A gearbox bracket must stand parallel to a bearing cap at exactly 92 mm, because the gears between them mesh only if the two plates agree. Three posts do this, 120 a year. Both plates are 19 mm thick with 20 mm holes, and have room for M16 washers and nuts on their far sides. At peak torque a post sees up to 5 kN sideways, with the plates keeping its ends square. The teeth of the large gear pass 25 mm from the axis of the nearest post. The bracket has to come off for service and return to the same place.

The distance that matters is shoulder to shoulder, so each post is a single turning of 42CrMo4. The second end is machined standing on the first shoulder, which makes all three the same 92 mm.

The body is 40 mm in diameter. That leaves about 5 mm to the gear's teeth and a broad ring of shoulder against each plate. With square ends, 5 kN gives 5 x 46 = 230 N m, or 37 MPa in the body, and the nuts' preload must hold the shoulders down against it. That takes 37 kN at each end, which is 280 MPa in the 13 mm neck and about 345 with the twist of tightening. Normalised C45 of this size yields at 305, so the posts are turned from 42CrMo4 bar, bought quenched and tempered to a yield of 650 MPa. Their nuts are tightened to 50 kN, which takes about 130 N m on lightly oiled threads and puts about 465 MPa in the neck, twist included.

At each end a 19.95 mm spigot locates in the plate's hole, so the bracket returns to its place whatever the nuts do. The spigot is 17 mm long, 2 mm less than the plate, so the washer pulls on the plate and not on the spigot. A 13 mm neck gives the M16 thread its run-out, and the thread ends 40 mm from the shoulder, past washer and nut.

CAD program (build123d, mm):

```python
"""Pillar."""

from build123d import *

LEAD_IN = 1
PILOT_PLAY = 0.05
PILLAR_D = 40
PILLAR_L = 92
PILLAR_SPIGOT_D, PILLAR_SPIGOT_L, PILLAR_NECK_D, PILLAR_NECK_L, PILLAR_END = 20, 17, 13, 4, 40  # the neck bears 50 kN in quenched and tempered 42CrMo4


def turned(*corners):
    """Half section of a round piece through its corners: (diameter, z), or (diameter, z, chamfer)."""
    spots, outline = [Vector(c[0] / 2, c[1]) for c in corners], []
    for k, (corner, spot) in enumerate(zip(corners, spots)):
        beside = (spots[k - 1], spots[(k + 1) % len(spots)])
        outline += [spot + (other - spot).normalized() * corner[2] for other in beside] if len(corner) > 2 else [spot]
    return Plane.XZ * Face(Wire.make_polygon(outline))


PILLAR_SHOULDER = PILLAR_L / 2
PILLAR_NECK, PILLAR_TIP = (PILLAR_SHOULDER + PILLAR_SPIGOT_L, PILLAR_SHOULDER + PILLAR_SPIGOT_L + PILLAR_NECK_L), PILLAR_SHOULDER + PILLAR_END

spigot = PILLAR_SPIGOT_D - PILOT_PLAY
half = [(PILLAR_D, PILLAR_SHOULDER, 0.5), (spigot, PILLAR_SHOULDER), (spigot, PILLAR_NECK[0], LEAD_IN), (PILLAR_NECK_D, PILLAR_NECK[0]), (PILLAR_NECK_D, PILLAR_NECK[1]),
        (16, PILLAR_NECK[1]), (16, PILLAR_TIP, 1.5), (0, PILLAR_TIP)]
with BuildPart() as pillar:
    revolve(turned(*[(d, -z, *edge) for d, z, *edge in reversed(half)], *half), Axis.Z)

result = pillar.part
```
